A pool robot collects its dirt in a basket that the owner lifts straight up and empties from below. Design its frame; the door and the 180 micron polypropylene cloth are separate. It must hold 2.5 litres and pass 19 m³/h. When lifted it carries 1 kg of wet dirt and, for a moment, up to 3 kg of water.

Datum: middle of the open underside, x rearward. Guide ribs in the hull stand at x ±57.1 and y ±100.1. The lid's rib comes down to 202.6 mm above the datum. The door turns on two 3 mm pins at x -64, 3.6 mm up; its knuckles begin at y ±60.3 and lie outboard. At the rear, the door's clip has a barb 12 mm wide that catches from x 57.1 outward, 18.1 mm up.

Chlorinated water, daily handling, 20,000 a year.

Polypropylene, because the cloth is polypropylene too and can be welded to it, and because it shrugs off chlorine. The frame is moulded with 2 mm walls.

It is 114 x 200 mm at the foot and 160 mm high, about 3 litres inside. The walls lean in by 1.5°, so it drops easily between the guides. Windows in all four walls and the top add up to about 610 cm²; at 19 m³/h the water passes them at 0.09 m/s. The bars between panes are mostly 6 mm wide and give the cloth a seam to weld to.

A bail 42 mm high stops 0.6 mm under the lid's rib. Its top bar is 3 mm thick and about 12.5 mm wide. With 40 N spread over the fingers it sees roughly 18 MPa, for a moment.

Two lugs at the front hold the pins in 2.94 mm holes, and a ledge 14 mm wide at the rear catches the clip.

CAD program (build123d, mm):

```python
"""Basket frame."""

import math
from build123d import *

DRAFT = 0.6  # least draft, on ribs, bosses and bores
CUT = Mode.SUBTRACT
SIDES = (-1, 1)  # left, right
SEAT_Y = 144  # only the default of outboard; the pin holes give their own y
PIN_D = 3
BASKET_L = 114
BASKET_W = 200
BASKET_H = 160
BASKET_R = 10
BASKET_WALL = 2
BASKET_DRAFT = 1.5
BAIL_H = 42
PANE_TOP, END_PANES, SIDE_PANES, TOP_PANES = BASKET_H - 10, 83, 41, (50, 85)
CLIP_Z = 20
DOOR_HINGE = (-64, 3.6)
KNUCKLE_Y = 60


def lean(length, angle=DRAFT):
    return length * math.tan(math.radians(angle))


def shape(points, plane=Plane.XY, radius=0):
    """A sketch of straight lines, its corners rounded."""
    face = Face(Wire.make_polygon(points))
    return plane * (face.fillet_2d(radius, face.vertices()) if radius else face)


def oblong(x0, x1, half, radius, z=0, y=0):
    return shape([(x0, y - half), (x1, y - half), (x1, y + half), (x0, y + half)], Plane.XY.offset(z), radius)


def peg(d, height, mode=Mode.ADD, angle=DRAFT):
    """A drafted boss, or a cored hole, from each location up (or down, if height is negative); d is at the location."""
    end, way = d / 2 - lean(abs(height), angle), (0 if height > 0 else 180, 0, 0)
    seat = (Align.CENTER, Align.CENTER, Align.MIN)
    if angle:
        return Cone(d / 2, end, abs(height), rotation=way, align=seat, mode=mode)
    return Cylinder(d / 2, abs(height), rotation=way, align=seat, mode=mode)


def block(x0, x1, y0, y1, z0, z1, angle=DRAFT, radius=0):
    """A drafted block, rib or pocket, that narrows from z0 toward z1."""
    t, half, y = lean(abs(z1 - z0), angle), abs(y1 - y0) / 2, (y0 + y1) / 2
    ends = oblong(x0, x1, half, radius, z0, y), oblong(x0 + t, x1 - t, half - t, radius and radius - t, z1, y)
    return Solid.make_loft([end.outer_wire() for end in ends], ruled=True)


def lines(*points):
    return [Edge.make_line(a, b) for a, b in zip(points, points[1:])]


def outboard(side, x, z, angle=0, y=SEAT_Y):
    """A place on the left or right whose z points outward; angle counts from rearward toward up."""
    return Plane((x, side * y, z), (1, 0, 0), (0, side, 0)).location * Rot(0, 0, -side * angle)


def basket_body(inset=0):
    return block(-BASKET_L / 2 + inset, BASKET_L / 2 - inset, -BASKET_W / 2 + inset, BASKET_W / 2 - inset, 0, BASKET_H - inset, BASKET_DRAFT, BASKET_R - inset)


def basket_windows():
    """The panes of the frame, by the way that they face."""
    rows = ((CLIP_Z, 80), (86, PANE_TOP))
    ends = {way: [block(way * 45, way * 70, y - 18.5, y + 18.5, z0, z1, 0) for k in (-3, -1, 1, 3) for y in [k * (END_PANES - 18.5) / 3] for z0, z1 in rows] for way in SIDES}
    flanks = {way: [block(x - 19, x + 19, way * 88, way * 110, z0, z1, 0) for x in (19 - SIDE_PANES, SIDE_PANES - 19) for z0, z1 in rows] for way in SIDES}
    top = [block(x - 19, x + 19, side * TOP_PANES[0], side * TOP_PANES[1], BASKET_H - 4, BASKET_H + 1, 0) for x in (19 - SIDE_PANES, SIDE_PANES - 19) for side in SIDES]
    return ends, flanks, top


def bail(inset=0):
    top = BASKET_H + BAIL_H - inset
    outline = shape([(-45 + inset, BASKET_H), (45 - inset, BASKET_H), (37 - inset, top), (-37 + inset, top)], Plane.YZ.offset(-70 if inset else -8))
    return Solid.extrude(outline.fillet_2d(12 - inset, outline.vertices().group_by(Axis.Z)[-1]), (140 if inset else 16, 0, 0))


def hinge_lug(y0, y1, foot, x_in):
    x, z = DOOR_HINGE
    outline = Wire([Edge.make_three_point_arc((x - z, z), (x, 2 * z), (x + z, z)), *lines((x + z, z), (x_in, z), (x_in, foot), (x - z, foot), (x - z, z))]
                   if x_in > x + z else [Edge.make_three_point_arc((x - z, z), (x, 2 * z), (x + z, z)), *lines((x + z, z), (x + z, foot), (x - z, foot), (x - z, z))])
    return Solid.extrude(Plane.XZ.offset(-y0) * Face(outline), (0, y1 - y0, 0))


ends, flanks, top = basket_windows()
with BuildPart() as frame:
    add(basket_body())
    add([hinge_lug(side * (KNUCKLE_Y - 6), side * KNUCKLE_Y, 0, -BASKET_L / 2 + 1) for side in SIDES])
    add(block(BASKET_L / 2 - 1.5, BASKET_L / 2 + 1.6, -7, 7, 0, CLIP_Z - 2))  # ledge for the door's clip
    add([basket_body(BASKET_WALL), *ends[-1], *ends[1], *flanks[-1], *flanks[1], *top], mode=CUT)
    add((bail() - bail(3)) & block(-7, 7, -50, 50, BASKET_H - 1, BASKET_H + BAIL_H + 1, 1))
    with Locations(*(outboard(side, *DOOR_HINGE, y=KNUCKLE_Y) for side in SIDES)):
        peg(PIN_D - 0.06, -6, CUT, 0)

result = frame.part
```
